Three joints on the trimmer need a retaining disc under an M12 bolt. Sizes are from the bolt's axis.

On both track drives it keeps a hub on its shaft. The hub's end face runs from a 40 mm bore to 54 mm across, and the shaft ends 1 mm below that face. A keyway cuts the face out to 23.3 mm from the axis, and its key must stay in. On the cutting head it keeps a 70 mm post with a 30 mm bore on its pivot pin, which stands 0.1 mm proud so that the post can still turn.

A locking washer of 19.5 mm lies under the bolt head. The worst axial load is 3 kN, when a track skids sideways. The discs sit outside in mud and rain. 450 a year.

One disc can serve all three places if it covers the hub's keyway and stays within the hub's face. At 50 mm across it bears on a 5 mm wide ring round the 40 mm bore, reaches past the keyway and stops 2 mm short of the face's edge. On the post it overlaps the 30 mm bore by 10 mm all round.

On the hubs the middle is unsupported, so the disc bends between bolt head and rim. With 3 kN, an 8 mm thickness keeps the stress below about 80 MPa. The rest of S355's strength sets how hard the bolt may be tightened: the 275 MPa left allow about 10 kN of bolt tension, which is 24 N m at a torque factor of 0.2. The usual 80 N m for an M12 of class 8.8 would pull about 33 kN and bend the disc for good, so the assembly sheet gives 24 N m for all three bolts.

The 13.5 mm hole is the normal clearance for M12. The shape is a plain round blank with one hole, so laser cutting finishes it and no turning is needed. Powder coating would creep under the lock washer and on the hub's face, and so short a bolt would lose its tension. The disc is zinc plated instead, like the hub: a layer of about 0.01 mm hardly settles, and the bolt still passes the hole freely.

The model, in CadQuery:

```python
"""End washer."""

import cadquery as cq

CLEAR = {3: 3.4, 4: 4.5, 5: 5.5, 6: 6.6, 8: 9, 10: 11, 12: 13.5}  # ISO 273 clearance holes
END_WASHER = (50, 8)  # zinc plated, not powder coated; its bolt gets 24 N m

d, t = END_WASHER

result = cq.Workplane("XY").circle(d / 2).circle(CLEAR[12] / 2).extrude(t)
```
